Each end of a bucket's two lifting rams hangs on a pin between a pair of 8 mm steel plates, 30 mm apart, with 25.3 mm holes. The ram's eye is 29 mm wide and has a greased bronze bush of 25 mm bore. The ram pushes or pulls with up to 20 kN and swings as the bucket moves. The pin goes in from the inboard side, and a stop welded to that plate has a flat face 15.3 mm from the pin's axis. Wear belongs in the bush, so the pin must not turn in the plates. It works in sandy water and must come out for service. Four a robot make 80 a year.

The bushes set the diameter: 24.95 mm, turned from tempered stainless 420 bar, which resists both rust and the bush.

Strength follows easily. Bending is the worst case: 10 kN at each plate, with the load spread over the eye, gives about 118 N·m, or 77 MPa on 1,525 mm³. Double shear is 20 MPa.

The head is 36 mm across and 6 mm thick, with two flats 30 mm apart. One flat lies 0.3 mm from the stop, so the pin can't turn and only the bush wears. From head to circlip groove is 46.8 mm, which leaves 0.8 mm over the 46 mm of plates and gap. The groove is 1.3 mm wide and 23.9 mm in diameter for a standard 25 mm circlip. With that removed, the pin slides out inboard. A 1 mm chamfer helps it in.

The model, in CadQuery:

```python
"""Ram pin."""

import cadquery as cq

HULL_T = 8
PIVOT_D = 25
RAM_PIN_HEAD = (36, 6)
RAM_PIN_FLATS = 30
RAM_EYE = 30

RAM_GRIP = RAM_EYE + 2 * HULL_T + 0.8

(head, height), d = RAM_PIN_HEAD, PIVOT_D - 0.05

shank = cq.Workplane("XY").circle(d / 2).extrude(RAM_GRIP + 5).faces(">Z").edges().chamfer(1)
groove = cq.Workplane("XY").workplane(offset=RAM_GRIP).circle(head / 2).circle(23.9 / 2).extrude(1.3)  # DIN 471 groove

pin_head = (
    cq.Workplane("XY")
    .workplane(offset=-height)
    .circle(head / 2)
    .extrude(height)
    .faces("<Z")
    .edges()
    .chamfer(1)
    # the head's two flats, toward +y and -y
    .intersect(cq.Workplane("XY").box(2 * head, RAM_PIN_FLATS, 4 * height))
)

result = pin_head.union(shank.cut(groove))
```
